Design the piston seal for the larger water cylinders of a hand-powered toy. It pushes water at up to 1.4 MPa for a moment, 0.2 MPa in normal use, and must also pull with 0.08 MPa of suction without letting air in.

The bore is plastic, 12.0 mm at the closed end and up to 12.3 mm at the mouth. The rod's head, measured forward from the face of its 11.8 mm flange: a neck of 5.2 mm diameter for 1.9 mm, then a button of 6.6 mm diameter to 3.7 mm. At the end of the stroke the cylinder's floor stands 5.7 mm from the flange, with a 6.2 mm port chamber in its middle; the piston must start again from there. Children fit the seal by hand, with a little silicone oil, and tap water stays in for weeks. Quantity: 400,000 a year.

Pressure comes from one side and suction from the same side, so the seal is a double cup with one lip facing the water and one the air. EPDM stands both water and silicone oil. It is pressed in a mould that parts at the rear lip's end face, so no flash lies on the lip that faces the water.

The lips are 12.9 mm across when free. That leaves 0.6 mm of squeeze even in a 12.3 mm bore. They are only 0.6 mm thick at the tip and 0.9 mm at the root, so they bend instead of jamming. Between them the body is 11.4 mm and runs clear.

It is 5.5 mm long and fills the space in front of the flange. The cavity copies button and neck, and a child stretches it over the button. The front wall is 1.8 mm thick. A slit 1 mm wide and 0.3 mm deep crosses the front face, so that water gets past when the seal lies on the floor.

CAD program (CadQuery, mm):

```python
"""Large seal. z = 0 is its front face, toward the water; the face of the rod's flange lies at z = 5.5."""

import cadquery as cq

LARGE = dict(bore=12, piston=7, front=1.8, button=6.6, waist=5.2, core=8.4)
LIP_OVER, LIP_TIP, LIP_ROOT, LIP_WEB = 0.9, 0.6, 0.9, 0.9         # a seal's lips: their size over the bore, their thickness, and the web between them
LID = 1.5                                   # thickness of the rod's flange, behind the seal

size = LARGE

lip, body, core = (size["bore"] + LIP_OVER) / 2, size["bore"] / 2 - 0.3, size["core"] / 2
front, length = size["front"], size["piston"] - LID
web = (length - LIP_WEB) / 2
cup = [(core - 0.1, 0), (core, web), (body - LIP_ROOT, web), (lip - LIP_TIP, 0.3), (lip, 0.3), (lip, 0.6), (body, web + 0.1)]
profile = [(0, 0), *cup, *((r, length - z) for r, z in cup[::-1]), (size["waist"] / 2, length), (size["waist"] / 2, 2 * front),
           (size["button"] / 2, 2 * front), (size["button"] / 2, front + 0.3), (size["button"] / 2 - 0.3, front), (0, front)]

cap = cq.Workplane("XZ").polyline(profile).close().revolve(360, (0, 0), (0, 1))
cap = cap.cut(cq.Workplane("XY").rect(2 * (core + 0.1), 1).extrude(0.3))      # it lets the water by when the seal lies on the barrel's floor

result = cap
```
